Blood tubes are spun in the round buckets of a centrifuge. Each bucket needs an insert that holds the tubes upright and lifts out in one piece. Heights are from the bucket's floor.

- Bucket: 84 mm bore, flat floor with a 10 mm corner radius, open at 100 mm. A domed cap above leaves 125 mm of height on the axis.
- Tubes: 13 x 75 mm with round ends, 20 g when full, with stoppers up to 17 mm wide. Each insert must hold at least 13, balanced about its axis.
- The tubes' ends should lie within 4 mm of the floor, since the force is greatest there.
- At 4,700 rpm the floor is 163 mm from the rotor's axis, and the bucket hangs straight outwards.
- Fingers must be able to grip a tube, and to lift the insert out after a breakage.
- Autoclave at 121 °C.
- Four to a machine, so 3,200 a year.

Sixteen tubes fit: 12 on a radius of 33 mm and 4 on 15.9 mm. Neighbours are then at least 17.08 mm apart, just enough for 17 mm stoppers.

A full tube presses down with about 0.020 x 492² x 0.122 = 590 N. On a flat floor this would land on one point of the glass, so each hole ends in a round seat. Spread over the tube's width, that is 590 / 133 = 4.4 MPa, which polypropylene carries. The floor under the tubes is 3 mm thick and rests on the bucket.

The holes widen from 13.2 to 14 mm, which frees the mould's pins and guides the tube in. The body is 62 mm high, so 16 mm of each tube stands out to be gripped. A central stem rises to 118 mm, under the cap, for lifting.

A solid block would sink and warp as it cools. I core it from below with 13 tapered pockets between the holes, the middle one a cross of five cores, and 12 flutes round the edge, which keeps the walls even.

Medical polypropylene stands the autoclave, and 3,200 a year repay a mould.

The model, in CadQuery:

```python
"""Adapter."""

import cadquery as cq

GATE_FLAT = 0.4  # on the rim: it keeps the gate's vestige clear of the bucket
FLOOR_CORNER = 10
ADAPTER_D, ADAPTER_H, ADAPTER_TAPER, ADAPTER_FLOOR, STEM_H = 83.6, 62, 0.6, 3, 118
TUBE_HOLE, TUBE_END = (13.2, 14), 6.3  # floor, mouth and round seat of the hole for 13 x 75 blood tubes
TUBE_RINGS = [(33, 12, 0), (15.9, 4, 30)]  # radius, count, first angle
ADAPTER_CORES = [(11.5, 0, 1, 0), (7.6, 7.9, 4, 75), (12.4, 20.3, 4, 75), (5.8, 25.3, 4, 15), (5.8, 25.3, 4, 45), (9, ADAPTER_D / 2 - 1, 12, 15)]  # from below, for even walls
ADAPTER_DIMPLES = [(32, 12, 15), (24.5, 4, 30)]  # likewise, between the round seats


def ring_of(tool, radius, count, first):
    """Copies of a solid on a circle about z."""
    return cq.Workplane("XY").polarArray(radius, first, 360, count).eachpoint(lambda place: tool.moved(place))


def rounded(points):
    """A sketch from corners (x, y) or (x, y, radius)."""
    sketch = cq.Sketch().polygon([p[:2] for p in [*points, points[0]]])
    for x, y, radius in (p for p in points if len(p) == 3):
        sketch = sketch.reset().vertices(cq.selectors.NearestToPointSelector((x, y, 0))).fillet(radius)
    return sketch.reset()


def turned(profile):
    """A profile of (r, z) corners, closed on the axis and revolved about z."""
    sketch = rounded([(0, profile[0][1]), *profile, (0, profile[-1][1])])
    return cq.Workplane("XZ").placeSketch(sketch).revolve(360, (0, 0, 0), (0, 1, 0))


adapter = turned([(ADAPTER_D / 2 - ADAPTER_TAPER, 0, FLOOR_CORNER), (ADAPTER_D / 2, ADAPTER_H), (2.8, ADAPTER_H, 1), (2, STEM_H, 1)])

gate_plane = cq.Plane(origin=(ADAPTER_D / 2 - GATE_FLAT, 0, ADAPTER_H), xDir=(0, 1, 0), normal=(ADAPTER_H, 0, -ADAPTER_TAPER))
adapter = adapter.cut(cq.Workplane(gate_plane).rect(40, 200).extrude(5))

well = turned([(TUBE_HOLE[0] / 2, ADAPTER_FLOOR, TUBE_END), (TUBE_HOLE[1] / 2, ADAPTER_H - 0.6), (TUBE_HOLE[1] / 2 + 0.6, ADAPTER_H)]).val()
for ring in TUBE_RINGS:
    adapter = adapter.cut(ring_of(well, *ring))

for d, *ring in ADAPTER_CORES:
    core = cq.Solid.makeCone(d / 2, (d - 1.1) / 2, ADAPTER_H - ADAPTER_FLOOR)
    adapter = adapter.cut(ring_of(core, *ring))

dimple = cq.Solid.makeCone(4.6 / 2, 2 / 2, 5)
for ring in ADAPTER_DIMPLES:
    adapter = adapter.cut(ring_of(dimple, *ring))

result = adapter
```
